- Carries boiling refrigerant twice through the fin block of a refrigerator's cooling coil. Three of these make its six passes.
- The fin block is 354.2 mm long, with tube lines 32 mm apart. Its collars are made 7.85 mm across, before any tube is in them, and must grip the tube, to draw heat from the fins.
- A 1 mm end plate lies on each end of the block, with 8.14 mm holes on the same lines. The hairpins are pushed in from the left.
- At the right, tubes of 6.35 mm outside diameter are brazed 10 mm deep into the open ends. Those laps must lie wholly outside the end plate.
- The duct's side walls are 67 mm beyond either end of the block.
- Refrigerant at 2 bar; frost and melt water outside.
- 9,000 a year.

Bending one long tube into a U leaves no joints at the coil's left end, and each joint avoided is one that can't leak. Soft copper bends easily, brazes well and conducts heat.

The hairpin is bent from 7.70 mm tube with a 0.78 mm wall, which enters the collars with 0.15 mm to spare. To grip them the tube must be 7.94 mm outside, but at that size it couldn't be pushed in, being 0.09 mm larger than the collars. So it is widened in its place. With the bend held, a ball pushed up each leg from its open end widens the bore from 6.14 to 6.44 mm and the tube to 7.94 mm, with a 0.75 mm wall. It then sits 0.09 mm tight in the collars, still clear of the end plates' 8.14 mm holes. This can shorten the legs: if the wall didn't thin at all, they would lose 1 − 6.92 / 7.22 = 4.2% of their length, or 16 mm. They are therefore made 18 mm too long, and trimmed afterwards. The 6.44 mm bore leaves 0.045 mm all round a 6.35 mm tube, a narrow gap that draws in the braze. At 2 bar the wall sees 0.2 × 3.22 / 0.75 = 0.9 MPa.

The 32 mm spacing makes the bend's radius 16 mm, two tube diameters, which copper takes without flattening much.

Once trimmed, the legs are straight for 372 mm. At the left they run 2.9 mm past the end plate before the bend begins, so no curved tube has to enter a hole. At the right they stand 12.9 mm out of the plate, enough for the 10 mm lap with 2.9 mm to spare.

CAD program (FreeCAD, mm):

```python
"""Evaporator hairpin, as it is pushed into the fins."""

import FreeCAD as App
import Part
from FreeCAD import Vector

TUBE_D = 7.7  # a ball widens it to 7.94 in the collars
TUBE_WALL = 0.78
TUBE_PITCH = 32
TAIL = 14
COIL_X = 177
TRIM = 18  # cut off once the tube is widened, which can shorten the legs


def make_bent(leg, d):
    """Two legs that end at x = 0 once trimmed, and a half turn at -x."""
    top = Vector(-leg, 0, TUBE_PITCH / 2)
    bottom = Vector(-leg, 0, -TUBE_PITCH / 2)
    legs = [Part.makeCylinder(d / 2, leg + TRIM, p, Vector(1, 0, 0)) for p in (top, bottom)]
    section = Part.Face(Part.Wire(Part.makeCircle(d / 2, top, Vector(-1, 0, 0))))
    turn = section.revolve(Vector(-leg, 0, 0), Vector(0, -1, 0), 180)
    return turn.multiFuse(legs).removeSplitter()


TUBE_BORE = TUBE_D - 2 * TUBE_WALL
COIL_LEG = 2 * COIL_X + TAIL + 4
coil_hairpin = make_bent(COIL_LEG, TUBE_D).cut(make_bent(COIL_LEG, TUBE_BORE))

result = coil_hairpin
Part.show(result)
```
